A drone stands on two skids whose legs lean outward, and a bar must keep the front legs from spreading when it lands. The datum is the bar's middle.

- At the bar's height the legs are 26 mm tubes with their axes 403.8 mm apart.
- A two-part clamp on each leg has a 20 mm socket that points inward and ends 52 mm from the leg's axis.
- A 3.5 mm screw crosses each socket 159.9 mm from the middle.
- In a hard landing the legs pull on the bar with about 210 N.
- Mud, rain and farm chemicals.
- 30,000 a year.

The bar only has to tie two legs together, so a straight piece of standard tube does it: 20 mm outside to fill the sockets, with a 1.5 mm wall. It is sawn to 372 mm, which leaves 36 mm of tube inside each clamp and 3 mm to each leg at the bar's axis. The legs lean about 7°, so at the top edge of the square-cut ends the gap is 1.7 mm, still clear.

One 3.8 mm hole near each end goes right through, so the clamp's screw pins the bar and it cannot pull out if the clamp loosens. At the hole 76 mm² of metal is left, and 210 N gives under 3 MPa. The load alone would allow a much thinner wall.

6061-T6 is light and takes paint, which it needs near mud and fertiliser. Sawing and drilling need no special tooling.

CAD program (build123d, mm):

```python
"""Front crossbar."""

import math
from build123d import *

ADD = Mode.ADD
CUT = Mode.SUBTRACT
Z = Vector(0, 0, 1)
SIDES = (1, -1)  # right, left
SKID_D = 26
SKID_SPLAY = 7
FOOT_Y = 232
FOOT_Z = 17
SKID = [(-279, 428), (-341, 128), (-292, 0), (-200, 0), (-86, 83), (212, 83), (320, 0), (412, 0), (447, 88), (288, 536)]  # corners in the hoop's plane
BAR_D, BAR_WALL, BAR_H = 20, 1.5, {"front": 247, "rear": 216}
TEE_SCREWS = [(23, 22), (18.5, -23), (42, 0)]
sin, cos, tan = (lambda a, f=f: f(math.radians(a)) for f in (math.sin, math.cos, math.tan))


def point(frame, *p):
    return (frame * Pos(*p)).position


def facing(p, z, x=None):
    """A place at p with its z axis along z."""
    return Plane(origin=p, z_dir=z, x_dir=x).location


def hoop_frame(side):
    return Pos(0, side * FOOT_Y, FOOT_Z) * Rot(90 + side * SKID_SPLAY, 0, 0)


def bar_end(end, side):
    """Where a crossbar's axis meets the leg's."""
    top, knee = (Vector(*p) for p in (SKID[:2] if end == "front" else SKID[:-3:-1]))
    return point(hoop_frame(side), knee + (top - knee) * ((BAR_H[end] - knee.Y) / (top.Y - knee.Y)))


SPACE = {"z": lambda u, v, h: Vector(u, v, h), "y": lambda u, v, h: Vector(u, h, v), "x": lambda u, v, h: Vector(h, u, v)}


def rect(u0, u1, v0, v1):
    return [(u0, v0), (u1, v0), (u1, v1), (u0, v1)]


def sketch(points, h=0, r=0, inset=0, axis="z"):
    """A face through points (u, v) or (u, v, radius), square to the axis at height h, its corners rounded by r and its edges moved in by inset."""
    p = [Vector(q[0], q[1]) for q in points]
    hand = math.copysign(1, sum(p[i - 1].cross(p[i]).Z for i in range(len(p))))
    corners = []
    for i, q in enumerate(points):
        a, b = (p[i] - p[i - 1]).normalized(), (p[(i + 1) % len(p)] - p[i]).normalized()
        tip = p[i] + Z.cross(a + b) * (hand * inset / (1 + a.dot(b)))
        bend, radius = hand * math.atan2(a.cross(b).Z, a.dot(b)), q[2] if len(q) > 2 else r
        if radius:
            radius = max(radius - math.copysign(1, bend) * inset, 0.3)
            reach = radius * math.tan(abs(bend) / 2)
            corner = [tip - a * reach, tip + (b - a).normalized() * (radius / math.cos(bend / 2) - radius), tip + b * reach]
        else:
            corner = [tip]
        corners.append([SPACE[axis](c.X, c.Y, h) for c in corner])
    edges = []
    for corner, following in zip(corners, corners[1:] + corners[:1]):
        if len(corner) == 3:
            edges.append(Edge.make_three_point_arc(*corner))
        edges.append(Edge.make_line(corner[-1], following[0]))
    return Face(Wire(edges))


def pattern(solid, at, mode):
    add([place * s for place in (at if isinstance(at, list) else [at]) for s in solid.solids()], mode=mode)


def turn(profile, centres=((0, 0),), axis="z", at=Pos(), mode=ADD):
    """A profile of (radius, height) revolved about the axis through each centre."""
    solid = revolve(sketch(profile, axis="y"), Axis.Z, mode=Mode.PRIVATE)
    places = [facing(SPACE[axis](u, v, 0), SPACE[axis](0, 0, 1), SPACE[axis](1, 0, 0)) for u, v in centres]
    pattern(solid, [a * p for a in (at if isinstance(at, list) else [at]) for p in places], mode)


def ring(d, inner, h0, h1, **where):
    turn(rect(inner / 2, d / 2, h0, h1), **where)


def drilled(at, along, d, depth):
    return dict(at=Vector(at), along=Vector(along), d=d, depth=depth)


def drill(holes):
    """Drilled, reamed and tapped holes with the drill's point."""
    tools = []
    for h in holes:
        core, depth = h["d"] / 2, h["depth"]
        size, reach = h.get("tap", h.get("ream", h["d"])) / 2, h.get("tap_depth", depth - 0.5)
        mouth = [(h["countersink"] / 2, 0), (size, h["countersink"] / 2 - size)] if "countersink" in h else [(size, 0)]
        step = [(size, reach), (core, reach)] if size > core else []
        profile = [(0, 0), *mouth, *step, (core, depth), (0, depth + core / tan(59))]
        tools.append(facing(h["at"], h["along"]) * revolve(sketch(profile, axis="y"), Axis.Z, mode=Mode.PRIVATE).solid())
    add(tools, mode=CUT)


def bar_length(end):
    return 2 * (bar_end(end, 1).Y - SKID_D / 2 - 3)


def bar_holes(end):
    return [drilled((s * (bar_end(end, 1).Y - TEE_SCREWS[2][0]), 0, BAR_D / 2), -Z, 3.8, BAR_D + 1) for s in SIDES]


end = "front"

with BuildPart() as bar:
    ring(BAR_D, BAR_D - 2 * BAR_WALL, -bar_length(end) / 2, bar_length(end) / 2, axis="x")
    drill(bar_holes(end))

result = bar.part
```
